An aircraft's fuselage hangs from its wing on four M6 bolts, and each bolt passes through a stack that would creep if it were clamped directly. From the tapped aluminium yoke upward, the stack has 1.8 mm of nylon, 0.5 mm of plastic skin, 6 mm of plywood and a 25 mm aluminium block, which with the glue lines makes 33.45 mm. Its holes are 10.2 mm. A 12 mm washer lies on top. About 75 kg hangs there, with its centre some 0.5 m ahead of the rear two bolts and the front two only 193 mm ahead of them, so in a 2 g gust each front bolt pulls with about 1.9 kN. The joint must stay tight from -10 to +40 °C. One spacer per bolt comes to 160 a year.

The bolt's clamping force has to run through metal from washer to yoke, so that nylon and plywood carry hardly any of it. A plain tube does this. I make it from drawn 6061-T6 tube and face each one to the height of its own stack. The program draws it 33.45 mm long, for a stack of nominal height.

One length for all the tubes would allow nothing for the stack's scatter. The plywood and the moulded nylon can each come out 0.3 mm thin; the washer would then sit on the tube without touching the block, and the fuselage would hang with up to 0.6 mm of play. So the tubes are first cut 35 mm long, which is more than a thick stack needs. With the wing pressed down on its saddle, each is stood on the yoke in its hole, and what stands out above the block is measured. That much is faced off its upper end, and up to 0.05 mm more, so that the washer is sure to press on the block. Each tube then fits only its own bolt, and is marked for it.

It is 10 mm outside, which slides into the 10.2 mm holes, and 7 mm inside, which passes the M6 bolt. The section is 40 mm², and 31 mm² at the chamfered ends. A bolt tightened to 6 kN presses the ends with 194 MPa, below the alloy's yield of about 276. That preload is also three times the 1.9 kN of pull, so with a tube fitted to its stack the joint does not open in a gust.

Both ends have a 0.3 mm chamfer, which takes off the burr and helps the tube into its holes; the upper one is cut after the facing. It is anodised before it is fitted, since damp wood and nylon lie against it. The faced end stays bare, but it lies in the aluminium block, clear of both.

The part in build123d (millimetres):

```python
"""Wing sleeve."""

import math
from build123d import *

SKIN = 0.5
POD_WALL = 1.8
FRAME_PLY = 6
BOND = 0.1
SLEEVE_D, SLEEVE_WALL, SLEEVE_HOLE = 10, 1.5, 10.2  # an M6 bolt that passes plastic or wood is tightened on an aluminium sleeve
WING_Z = 640
CHORD = 590
UNDER_SLOPE = 0.052
WING_BLOCK = (15, 44, 25)
BOOM_BOLT_Y = (-200, -445)
DOWEL_L = 3
HANGER_FOOT = 536
FIREWALL_T = 12


def cos(degrees):
    return math.cos(math.radians(degrees))


def rod(start, way, d, length):
    return Solid.make_cylinder(d / 2, length, Plane(Vector(start), z_dir=Vector(way)))


UP = (0, 0, 1)
UNDER_ANGLE = math.degrees(math.atan(UNDER_SLOPE))


def saddle(y):
    """A point (y, z) of the plane on which the centre wing lies."""
    return y, WING_Z - UNDER_SLOPE * (y + CHORD) - SKIN / cos(UNDER_ANGLE)


def tube(d, bore, length, cross_holes=(), lead_in=0.0):
    with BuildPart() as part:
        with BuildSketch():
            Circle(d / 2)
        extrude(amount=length)
        if lead_in:
            chamfer(part.edges().filter_by(GeomType.CIRCLE), lead_in)
        add([rod((0, 0, 0), UP, bore, length), *(rod((0, -d, at), (0, 1, 0), SLEEVE_HOLE, 2 * d) for at in cross_holes)], mode=Mode.SUBTRACT)
    return part.part


TRAY_H = SKIN + 0.05 + FRAME_PLY
HARD_POINT_LIFT = (SKIN + BOND) / cos(UNDER_ANGLE)
BOLT_ENDS = ("Front", "Rear")
SLEEVES = {**{f"{end} boom": math.floor(10 * (saddle(y)[1] + HARD_POINT_LIFT + DOWEL_L - HANGER_FOOT)) / 10 for end, y in zip(BOLT_ENDS, BOOM_BOLT_Y)},
           "Wing": POD_WALL + BOND + TRAY_H + WING_BLOCK[2], "Firewall": POD_WALL + BOND + FIREWALL_T}
SLEEVE_CHAMFER = 0.3
name = "Wing"  # drawn for the nominal stack; each is cut 35 long, and faced at assembly to its own stack or up to 0.05 less

result = tube(SLEEVE_D, SLEEVE_D - 2 * SLEEVE_WALL, SLEEVES[name], lead_in=SLEEVE_CHAMFER)
```
